Right half of a walking toy's drive housing. Datum: crankshaft axis and the joint plane with the left half. Places are (y aft, z up), x is outward, all in mm.
- Gear pins 2 × 28, centred on the joint: A (9, 6.3), B (9, 15.8), C (18.3, 17.9), D (−6, 14.8). Their gears end at x 10, 2, 6 and 3.
- C's gear has a disc of radius 7.1 at x 2.8–4.4.
- Crank: 8 mm journal, x 6.3–15.3, then a disc 14 × 1.8.
- Legs with 6.2 mm openings run on (0, 16.5) and (69, −3), x 17.4–22.9.
- Head: 4.4 mm trunnion at (−16, 73), x 5.5–8.3.
- Motor 20 across, 15 high, 25 long, along y at z 17.9, front at y 32.3. Battery box below it, 30.3 wide, top at z 5. Its nut post (y 13.7, top at z −8.3) and its switch (y 78.5, top at z −5) must be kept down.
- Tail: 4 mm journal through (71.4, 25), leaning 35° forward.
- Body shell fixes at (22, 24) and (48, 24), x 23.
- Left half: 2.3 × 8 screws at (−6.2, 33.4), (68.6, 12.2) and (−10.8, 63.5). Its pin holes begin 10 from the joint.
- Head rod: from D to (−35, 63), 5.6 wide, out to x 2.8 at its ribs. Its lower end moves 2.5 each way about D.
- Circuit board 30 × 40 × 1.2 above the motor, y 19–59, underside at z 28.5, plugs on top.
- Leash: 6.5 mm tube along y at z 65.5, with a collar 9 × 4.3 from y −0.9 aft. Its cord is tied round the screw column at (−10.8, 63.5).
- Loads: 190 N on D along the head rod, 30 N sideways at a paw, 90 N aft on the leash.
- 100,000 a year.

So many places on one piece call for a moulding, and a tool that opens across the dog can form them all. I use ABS with 1.5 mm walls and 1° of draft, without slides. The tail's journal lies in the joint plane, so each half simply forms half of its bearing.

The outer face stands at 16.8 mm, just inside the legs. Gear pins are pressed into this half: the last 4 mm of each hole is straight and 0.03 mm under size. Most bosses are 4.6 mm across. The one for pin B is 4 mm, because C's disc passes it: 9.5 − 7.1 − 2 leaves 0.4 mm, where a 4.6 mm boss would leave 0.1.

Pin D takes 190 N, so a rib runs from its boss along the line of that force. The disc lies sunk in the outer face, and the crank's journal gets 7 mm of bearing, 8.2 mm in bore at its outer end. The legs run on 6 mm posts, cored for screws. Columns with long spigots guide the halves together before the pins meet their holes.

The model, in build123d:

```python
"""Gearbox right. One half of the gearbox, with the neck post and the tail's bearing. It is open below for the battery box,
and above the board for the plugs.
It is drawn lying down: x is aft, y is up, and outward is +z until the last line mirrors it to -z.
The crankshaft's axis stands at x -26, y 42, and the joint plane is z 0."""

import math
from build123d import *

BELLY_Z = 30
WALL, DRAFT, RIB = 1.5, 1, 1.2
PILOT, CLEAR, WELL, BOSS, COLUMN = 1.8, 2.5, 5, 5, 7.4  # for 2.3 tapping screws: holes, the well for the head, posts
SEAT = 3  # a screw's head sits this far from the joint
SPIGOT = 1.2  # the boss enters the column opposite by this much
PLAY = 0.2  # of links on their posts
DOWEL = 6.5  # and by this much where it guides the halves together, before the gear pins reach their holes
GAP = 0.3  # between links
LEAD_IN = 0.5
MODULE = 0.5
PINION_TEETH = 9
WHEEL_TEETH = 29
CLUTCH_TEETH = 12
OUTPUT_TEETH = 32
PIN_D = 2
PIN_LENGTH = 28
PIN_GRIP = 0.03
PIN_SEAT = 4
PIN_BOSS, SLIM_BOSS = 4.6, 4  # the slim one stands beside the crown gear's rim
MOTOR_D = 20
MOTOR_FLATS = 15
MOTOR_LENGTH = 25


def toward(start, distance, angle):
    return start[0] + distance * math.cos(math.radians(angle)), start[1] + distance * math.sin(math.radians(angle))


def bearing(start, end):
    return math.degrees(math.atan2(end[1] - start[1], end[0] - start[0]))


CRANK_AT = (-26, 42)
CLUTCH_AT = toward(CRANK_AT, MODULE * (OUTPUT_TEETH + CLUTCH_TEETH) / 2, 35)
SECOND_AT = toward(CLUTCH_AT, MODULE * (WHEEL_TEETH + PINION_TEETH) / 2, 90)
CROWN_AT = toward(SECOND_AT, MODULE * (WHEEL_TEETH + PINION_TEETH) / 2, 13)
NOD_AT = toward(CRANK_AT, MODULE * OUTPUT_TEETH, 112)
MOTOR_Y, MOTOR_Z = CROWN_AT[0] + 14, CROWN_AT[1]  # the can's front face
CROWN_X = (-6, 9.6)
SECOND_X = (-2, 9.6)
CLUTCH_X = (-10, 9.6)
NOD_X = (-3, 9.6)
END_PLAY = (0.05, 0.4)  # right and left; the larger clears the gate marks
BOX_HALF, NECK_HALF = 16.8, 8
BOX_INSIDE = BOX_HALF - WALL
BOX_OUTLINE = [(-37, BELLY_Z), (58.5, BELLY_Z), (58.5, 54), (49, 54), (45, 58.5), (35, 58.5), (35, 79.5), (-35, 79.5), (-44, 65), (-44, 45)]
NECK_OUTLINE = [(-33, 75), (-11, 75), (-21, 98), (-21, 115), (-38, 120.5), (-47.5, 120.5), (-47.5, 109), (-33, 87)]
BELLY_HATCH, TOP_HATCH = (-17, 57), (-7.2, 33.5, 13)  # from, to; the one for the plugs also has its half width
BAY_Y = (-7.5, 48)
BAY_TOP = 45.2
BAY_ROOF = 47
CELL_STOP = 3.5
NUT_Y, NUT_Z = -12.3, BELLY_Z + 2
SWITCH_Y = 52.5
SWITCH_SIZE = (12, 5.6, 5.5)
BOX_SCREWS, NECK_SCREW, SHELL_SCREWS = [(-32.2, 75.4), (42.6, 54.2)], (-36.8, 105.5), [(-4, 66), (22, 66)]
SHELL_POST_X = 23
BOARD_Z = 70.5
BOARD_T = 1.2
LEG_ARM = 16.5
POST_D, JOURNAL_D, DISC_D, TRUNNION_D = 6, 8, 14, 4.4
DISC_T = 1.8
LEG_T = 5.5
LEG_SCREW_LENGTH = 6
DISC_X = BOX_HALF + GAP - DISC_T  # the discs lie sunk in the gearbox's sides
JOURNAL_X = 8  # where their bearings end
LEG_X = DISC_X + DISC_T + GAP
BAR_X = LEG_X + LEG_T + GAP
GUIDE_AT = (CRANK_AT[0], CRANK_AT[1] + LEG_ARM)
HIP_AT = (43, 39)
NOD_THROW = 2.5
ROD_T = 2.4
ROD_WIDTH, ROD_RIB = 5.6, (2, 1.6)  # a rib on each face: width and height
HEAD_PIVOT = (-42, 115)
HEAD_PIN = (-61, 105)
TAIL_AT = (45.4, 67)
TAIL_TILT = 35
TAIL_JOURNAL = 4
LEASH_D = 6.5
LEASH_Z = 107.5
COLLAR = (9, 4.3)
NECK_ANCHOR_Y = -26.9


def peg(at, d, start, end, draft=0):
    """A round post or hole along z, d across at start and narrowing by the draft toward end."""
    plane, length = Plane((*at, start), x_dir=(1, 0, 0), z_dir=(0, 0, 1 if end > start else -1)), abs(end - start)
    if not draft:
        return Solid.make_cylinder(d / 2, length, plane)
    return Solid.make_cone(d / 2, d / 2 - length * math.tan(math.radians(draft)), length, plane)


def pilot(at, mouth, floor):
    """The cored hole in which a tapping screw cuts its thread."""
    return peg(at, PILOT + 0.05, mouth, floor, 0.5)


def drawn(shape, start, end, draft=DRAFT):
    """The flat shape drawn along z, full size at start and narrowing by the draft toward end."""
    solid = Solid.extrude(shape.face().moved(Pos(0, 0, start)), (0, 0, end - start))
    if not draft:
        return solid
    sides = [face for face in solid.faces() if abs(face.normal_at().Z) < 0.5]
    return solid.draft(sides, Plane((0, 0, start), z_dir=(0, 0, 1 if end > start else -1)), draft)


def outline(points, radius=0, inset=0):
    with BuildSketch() as sketch:
        Polygon(*points, align=None)
        if inset:
            offset(amount=-inset, kind=Kind.INTERSECTION)
        if radius:
            fillet(sketch.vertices(), radius)
    return sketch.sketch


def oblong(x0, y0, x1, y1):
    return outline([(x0, y0), (x1, y0), (x1, y1), (x0, y1)])


def flipped(part, side):
    """A lying piece for the left side as it is, or its mirror image for the right."""
    return part if side > 0 else part.mirror(Plane.XY)


def lead_in(d, mouth, way, at=(0, 0), size=0.3):
    """A chamfer at the mouth of a bore of d that runs the given way along z."""
    return peg(at, d + 2 * size, mouth, mouth + way * 2 * size, 45)


def funnel(x0, y0, x1, y1, mouth):
    """Chamfers at the mouth of a slot that runs up along z."""
    return drawn(oblong(x0 - LEAD_IN, y0 - LEAD_IN, x1 + LEAD_IN, y1 + LEAD_IN), mouth, mouth + LEAD_IN + 0.2, 45)


def screw_column(at, side, wall, clear=0, spigot=SPIGOT, room=0.25):
    """Where two halves are screwed together: the left one takes the head, the right one the thread.
    Gives what is added, what is cut from inside, and the well that is cut from outside.
    The columns seat on each other; where they stand clear for a link between them, the boss seats in its socket."""
    if side > 0:
        seat = clear + spigot + SEAT - SPIGOT
        holes = [peg(at, BOSS + room, 0, clear + spigot, 0.5), lead_in(BOSS + room, clear, 1, at, 0.4), peg(at, CLEAR, 0, seat)]
        return [peg(at, COLUMN, clear, wall, -0.5)], holes, peg(at, WELL, seat, wall + 8, -0.5)
    top, floor = -clear - spigot + (0 if clear else 0.1), 7 - clear - spigot
    posts = [peg(at, BOSS, top + 0.4, floor, -0.5), peg(at, BOSS, top + 0.4, top, 45), peg(at, COLUMN, clear, wall, -0.5)]
    return posts, [pilot(at, top, floor)], peg(at, WELL, floor + 1.2, wall + 8, -0.5)


TAIL_AXIS = Plane((*TAIL_AT, 0), x_dir=(0, 0, 1), z_dir=(*toward((0, 0), 1, 90 + TAIL_TILT), 0))


def gearbox_columns(side):
    """The dowels have room, for they only bring the gear pins to their lead-ins; the pins set the halves."""
    return [*(screw_column(at, side, BOX_INSIDE, spigot=DOWEL, room=0.4) for at in BOX_SCREWS), screw_column(NECK_SCREW, side, NECK_HALF - WALL)]


def gearbox_wells(side):
    """What is cored from the outside."""
    *box, neck = (well for _, _, well in gearbox_columns(side))
    return [*box, *([neck] if side > 0 else []), peg(CRANK_AT, DISC_D + 0.8, DISC_X - GAP, BOX_HALF + 5, -DRAFT),
            peg(CRANK_AT, JOURNAL_D + PLAY, DISC_X, JOURNAL_X, 0.5)]


def along_rod(start, end, half):
    """A strip along the head rod's middle position, between two distances from the nod gear's pin."""
    return Pos(*NOD_AT) * Rot(0, 0, bearing(NOD_AT, HEAD_PIN)) * oblong(start, -half, end, half)


def motor_section(grow=0):
    with BuildSketch() as can:
        Circle((MOTOR_D + grow) / 2)
        Rectangle(MOTOR_D + 1, MOTOR_FLATS + grow, mode=Mode.INTERSECT)
    return can.sketch


side = -1

with BuildPart() as half:
    add(drawn(outline(BOX_OUTLINE, 2.3), 0, BOX_HALF))
    add(drawn(outline(NECK_OUTLINE, 3), 0, NECK_HALF))
    add(TAIL_AXIS * peg((0, 0), 9.2, -3, -16))
    split(bisect_by=Plane.XY)
    add([drawn(outline(BOX_OUTLINE, 0.8, WALL), 0, BOX_INSIDE), drawn(outline(NECK_OUTLINE, 1.5, WALL), 0, NECK_HALF - WALL),
         drawn(oblong(BELLY_HATCH[0], BELLY_Z - 3, BELLY_HATCH[1], BELLY_Z + 4), 0, BOX_INSIDE),
         drawn(oblong(TOP_HATCH[0], 75, TOP_HATCH[1], 83), 0, TOP_HATCH[2])], mode=Mode.SUBTRACT)

    # The ledge under the battery box's roof, and the ribs that keep its nut and its switch down
    add(drawn(oblong(BAY_Y[0] + CELL_STOP + 0.5, BAY_TOP - 0.1 - WALL, BAY_Y[1] - CELL_STOP - 0.5, BAY_TOP - 0.1), BOX_INSIDE, BOX_INSIDE - 2.3, 8))
    add(drawn(oblong(NUT_Y - 3.2, NUT_Z + 1.85, NUT_Y + 2.8, NUT_Z + 1.85 + RIB), 0, BOX_INSIDE, -0.5))
    add(Plane((NUT_Y, NUT_Z, 0), x_dir=(0, 0, 1), z_dir=(0, 1, 0)) * peg((0, 0), 2.4, 0, 4), mode=Mode.SUBTRACT)
    over = BELLY_Z + WALL + SWITCH_SIZE[2] + 0.15
    add(drawn(oblong(SWITCH_Y - 2.4, over, BELLY_HATCH[1] + 0.5, over + RIB), 4.8, BOX_INSIDE, -0.5))

    # Motor cradle, with the slots for the board above it and the bulkhead that shuts the gears off from the plugs
    slot = BOARD_Z - 0.15, BOARD_Z + BOARD_T + 0.2
    for y in (MOTOR_Y - 0.1 - RIB, MOTOR_Y + 16):
        add([drawn(oblong(y, BAY_ROOF + 0.25, y + RIB, slot[0]), 0, BOX_INSIDE, -0.5),
             drawn(oblong(y, slot[1], y + RIB, 78.5), TOP_HATCH[2] + 0.1, BOX_INSIDE, -0.5)])
        add([funnel(y - 1, slot[0], y + 2, slot[1], 0), funnel(y - 1, slot[0] + 1, y + 2, slot[1] + 0.1, TOP_HATCH[2] + 0.1),
             funnel(y - 1, BAY_TOP, y + 2, BAY_ROOF + 0.25, 0)], mode=Mode.SUBTRACT)
    add(drawn(oblong(TOP_HATCH[0] - 0.15 - RIB, BOARD_Z - 1, TOP_HATCH[0] - 0.15, 78.5), 0, BOX_INSIDE, -0.5))
    motor = Plane((MOTOR_Y, MOTOR_Z, 0), x_dir=(0, 0, 1), z_dir=(1, 0, 0))
    add([motor * peg((0, 0), 6.1, -2, 0), motor * drawn(motor_section(0.15), 0, MOTOR_LENGTH, 0),
         funnel(MOTOR_Y - 0.1, MOTOR_Z - MOTOR_FLATS / 2, MOTOR_Y + 20, MOTOR_Z + MOTOR_FLATS / 2, 0)], mode=Mode.SUBTRACT)

    # A rib under the roof leads the neck post's load into the side
    add(drawn(oblong(-13 - RIB, 72.5, -13, 78.5), NECK_HALF - WALL + 0.3, BOX_INSIDE, -0.5))

    # Bosses for the gear pins, which are pressed into the right half and find a lead-in in the left, and for the crank's journal
    for at, span in ((CROWN_AT, CROWN_X), (SECOND_AT, SECOND_X), (CLUTCH_AT, CLUTCH_X), (NOD_AT, NOD_X)):
        face = abs(span[side > 0]) + END_PLAY[side > 0]
        add(peg(at, SLIM_BOSS if at is SECOND_AT and side < 0 else PIN_BOSS, face, BOX_INSIDE, -5 if at is NOD_AT else -0.5))
        if at is NOD_AT:  # a hand on the head loads this pin along the rod
            add(drawn(along_rod(1.5, 15.7, RIB / 2), face + 0.6, BOX_INSIDE, -0.5))
        end, seat = PIN_LENGTH / 2, PIN_LENGTH / 2 - PIN_SEAT
        if side > 0:
            add(peg(at, PIN_D + 0.08, end + 0.3, face, -0.5), mode=Mode.SUBTRACT)
        else:
            add(peg(at, PIN_D - PIN_GRIP, seat, end), mode=Mode.SUBTRACT)
            if face < seat:
                add(peg(at, PIN_D - PIN_GRIP, seat, face, -0.5), mode=Mode.SUBTRACT)
        add(lead_in(PIN_D + 0.15, face, 1, at, LEAD_IN if side > 0 else 0.3), mode=Mode.SUBTRACT)
    sunk = DISC_X - GAP - WALL
    add([peg(CRANK_AT, DISC_D + 0.8 + 2 * WALL, sunk, BOX_INSIDE, -20), peg(CRANK_AT, JOURNAL_D + 3, JOURNAL_X, sunk, -DRAFT)])
    add(peg(HEAD_PIVOT, TRUNNION_D + PLAY, 5, NECK_HALF), mode=Mode.SUBTRACT)

    # Posts for the legs and the body shell
    for at in (GUIDE_AT, HIP_AT):
        add([peg(at, POST_D + 3, BOX_HALF, LEG_X - GAP, DRAFT), peg(at, POST_D, LEG_X - GAP, BAR_X, 0.5)])
        add(pilot(at, BAR_X, BAR_X - LEG_SCREW_LENGTH - 0.7), mode=Mode.SUBTRACT)
    for at in SHELL_SCREWS:
        add(peg(at, BOSS, SHELL_POST_X, BOX_HALF, -0.5))
        add(pilot(at, SHELL_POST_X, BOX_HALF - 0.6), mode=Mode.SUBTRACT)

    # Screw columns
    for posts, holes, _ in gearbox_columns(side):
        add(posts)
        add(holes, mode=Mode.SUBTRACT)
    add(gearbox_wells(side), mode=Mode.SUBTRACT)

    # Tail bearing, the slot for the head rod and its ribs, the leash's anchor and the notch for its wires
    add([TAIL_AXIS * peg((0, 0), TAIL_JOURNAL + PLAY, -2, -13.6), TAIL_AXIS * peg((0, 0), TAIL_JOURNAL + 2.3, -6.8, -8.7)], mode=Mode.SUBTRACT)
    for wide, high in ((ROD_WIDTH, ROD_T / 2), (ROD_RIB[0], ROD_T / 2 + ROD_RIB[1])):
        add(drawn(along_rod(8, 25, wide / 2 + NOD_THROW), 0, high + 0.4, 3), mode=Mode.SUBTRACT)
    back = NECK_ANCHOR_Y - 0.1
    add(drawn(oblong(back - RIB, LEASH_Z - 6, back, LEASH_Z + 8.5), 2.5, NECK_HALF - WALL, -0.5))
    add(drawn(oblong(back - RIB, LEASH_Z - 6.4, back + COLLAR[1] + 1, LEASH_Z - 5.2), 0, NECK_HALF - WALL, -0.5))
    add(Plane((back, LEASH_Z, 0), x_dir=(0, 0, 1), z_dir=(1, 0, 0)) * peg((0, 0), LEASH_D + 0.1, 0, 10), mode=Mode.SUBTRACT)
    add(drawn(oblong(-11.5, 76.5, TOP_HATCH[0] + 1, 81), 0, 1.8, 3), mode=Mode.SUBTRACT)

result = flipped(half.part, side)
```
